This ring closes the front of a heated cabinet between a steel housing, 678 × 845 mm inside, and a chamber that reaches 180 °C, and should pass little heat outward; 2,500 are needed a year. From the housing's centre (x right, y up, mm) it holds the chamber, whose 560 × 600 mouth (corners 60, centre y 45) has a 14 wide seal round it, on M4 screws at x 0, ±180, y −277, 367; a door pulling 320 N down on M5 screws at x 326, y −398, −382, 368, 384, with M8 latch studs at (−313, ±375); and a glass door on M4 screws at x 304, y −155, −135, 225, 245, with its catch at x −304, y 14, 26. A 28 cable bushing at (275, −380), an M8 switch at (−285, −385) and an M4 earth stud at (235, −405) pass through.

Heat decides the material. Stainless 304 conducts about 15 W/mK against about 50 for mild steel, so a 1.5 mm sheet of it holds the hardware and still throttles the flow to the housing.

The opening is the mouth plus the seal's 14 mm all round: 588 × 628 with 74 mm corners. That leaves 45 mm of sheet at each side for hinges and latch. Flanges 16 mm deep on all four edges stiffen the ring and give laps for spot welding into the housing.

The outline and all holes are laser cut, then the flanges are folded and the frame is powder coated after welding. The chamber's M4 screws get 5.5 mm holes, whose play lets chamber and frame line up. The hinges' M5 screws use the same size and pass to threads behind the sheet. Glass door and catch get 5.4 mm holes for M4 clinch nuts, since 1.5 mm is too thin to tap. These must be the hardened kind made for stainless sheet, as ordinary steel ones are too soft to clinch into 304 and would spin under the screw. The latch studs pass through 9 mm holes.

The part in CadQuery (millimetres):

```python
"""Front frame."""

import math

import cadquery as cq

WIDTH = 680
HEIGHT = 850
HINGE_X, HINGE_VS = WIDTH / 2, (-391, 375)  # lower edges of the long knuckles
LONG_KNUCKLE = 30
SHORT_KNUCKLE = 12
KNUCKLE_GAP = 2
LEVER_U = -313
SHEET = 1
PLATE = 1.5
LAP = 16
INNER_W, INNER_H = WIDTH - 2 * SHEET, HEIGHT - 2 * (SHEET + PLATE)
CLINCH = 5.4
CHAMBER_W = 560
CHAMBER_H = 600
CHAMBER_R = 60
CHAMBER_V = 45
SEAL_WEB = 14
RIM_SCREWS = [(u, v) for v in (-322, 322) for u in (-180, 0, 180)]
HARNESS_AT = (275, -380)
REED_AT = (-285, -385)
CONDUIT_HOLE = 28
EARTH_D, EARTH_AT = 4, (235, -405)
LEAF_HOLE_X = 14
LEAF_PITCH = 16
FRAME_LEAF_VS = [v - KNUCKLE_GAP - SHORT_KNUCKLE for v in HINGE_VS]
LEAF_HOLES = [LONG_KNUCKLE / 2 + s * LEAF_PITCH / 2 for s in (-1, 1)]
FRAME_LEAF_SCREWS = [(HINGE_X - LEAF_HOLE_X, v + k) for v in FRAME_LEAF_VS for k in LEAF_HOLES]
STRIKER_VS = (-375, 375)
PIVOT_X = 304
STRAP_VS = (CHAMBER_V - 190, CHAMBER_V + 190)
BRACKET_PITCH = 20
KEEPER_HOLES = (-19, -31)
BRACKET_SCREWS = [(PIVOT_X, v + s * BRACKET_PITCH / 2) for v in STRAP_VS for s in (-1, 1)]
KEEPER_SCREWS = [(-PIVOT_X, CHAMBER_V + v) for v in KEEPER_HOLES]


def holes(d, places):
    """The tool that makes holes of one size through the plate."""
    return cq.Workplane("XY").pushPoints(places).circle(d / 2).extrude(-PLATE)


def flange(edge, length, t, height):
    """A flange with its bend, to an inner radius of t; it hangs below z = 0 with its outer face at x = edge."""
    flat = edge - 2 * t
    c = math.sqrt(0.5)
    return (
        cq.Workplane("XZ")
        .moveTo(flat, 0)
        .threePointArc((flat + 2 * t * c, -2 * t + 2 * t * c), (edge, -2 * t))
        .lineTo(edge, -height)
        .lineTo(edge - t, -height)
        .lineTo(edge - t, -2 * t)
        .threePointArc((flat + t * c, -2 * t + t * c), (flat, -t))
        .close()
        .extrude(length / 2, both=True)
    )


def tray(w, h, t, height):
    """A pan whose four flanges hang below z = 0."""
    flat_w, flat_h = w - 4 * t, h - 4 * t
    pan = cq.Workplane("XY").rect(flat_w, flat_h).extrude(-t)
    for a in (0, 90, 180, 270):
        edge, length = (h / 2, flat_w) if a % 180 else (w / 2, flat_h)
        pan = pan.union(flange(edge, length, t, height).rotate((0, 0, 0), (0, 0, 1), a))
    return pan


# Carries the chamber, both doors and the strikers; stainless, which leads little heat out to the housing
window = (
    cq.Workplane("XY", origin=(0, CHAMBER_V, 0))
    .rect(CHAMBER_W + 2 * SEAL_WEB, CHAMBER_H + 2 * SEAL_WEB)
    .extrude(-PLATE)
    .edges("|Z")
    .fillet(CHAMBER_R + SEAL_WEB)
)
part = tray(INNER_W, INNER_H, PLATE, LAP).cut(window)
for d, places in ((5.5, [(u, CHAMBER_V + v) for u, v in RIM_SCREWS] + FRAME_LEAF_SCREWS), (CLINCH, BRACKET_SCREWS + KEEPER_SCREWS),
                  (9, [(LEVER_U, v) for v in STRIKER_VS]), (CONDUIT_HOLE, [HARNESS_AT]), (8.5, [REED_AT]), (EARTH_D, [EARTH_AT])):
    part = part.cut(holes(d, places))

result = part
```
